A 12 kg survey helicopter lands on two runners, on farm tracks and stubble, and this is one of them. Three landing-gear feet, each 24 mm long, hold it; their centres lie 26, 53 and 345 mm from its rear end on one straight line, and they are bored to suit. It is pushed through them from one end. The front must ride over stones and stems, and may reach 550 mm from the rear end before it nears the camera's view. A hard landing puts 180 N on each runner, at worst on a stone midway between the second and third feet. The yearly need is 50.

The long gap between feet sets the section. With 180 N in the middle of 292 mm the bending moment is 180 × 292 / 4 = 13.1 N m. A 12 × 1 mm tube has a section modulus of 88 mm³, so it sees 150 MPa. 5052-H32 yields near 190 MPa and bends cold without trouble. A 10 × 1 mm tube would see 227 MPa and stay bent.

The tube runs straight for 434 mm, so all three feet slide on. One bend of 24° at 40 mm radius, with 46 mm of straight tube after it, lifts the tip's centre by 22 mm. The whole runner is about 492 mm long. One bend in one plane also lets the same piece serve both sides.

The tip is the weak spot: the full 180 N at its very end would bend it. It is anodised after bending.

The part in build123d (millimetres):

```python
"""Skid."""

import math
from build123d import *

SKID_D = 12
SKID_WALL = 1
SKID_RUN = 434
SKID_BEND_R = 40
SKID_RISE = 24
SKID_TIP = 46
CUT = Mode.SUBTRACT


def polar(radius, angle, centre=(0, 0)):
    return (centre[0] + radius * math.cos(math.radians(angle)), centre[1] + radius * math.sin(math.radians(angle)))


SKID_KNEE = polar(SKID_BEND_R, -90 - SKID_RISE, (-SKID_RUN, SKID_BEND_R))
SKID_END = polar(SKID_TIP, 180 - SKID_RISE, SKID_KNEE)

with BuildPart() as skid:
    with BuildLine(Plane.YZ):
        Line((0, 0), (-SKID_RUN, 0))
        RadiusArc((-SKID_RUN, 0), SKID_KNEE, SKID_BEND_R)
        Line(SKID_KNEE, SKID_END)
    with BuildSketch(Plane.XZ):
        Circle(SKID_D / 2)
        Circle(SKID_D / 2 - SKID_WALL, mode=CUT)
    sweep()

result = skid.part
```
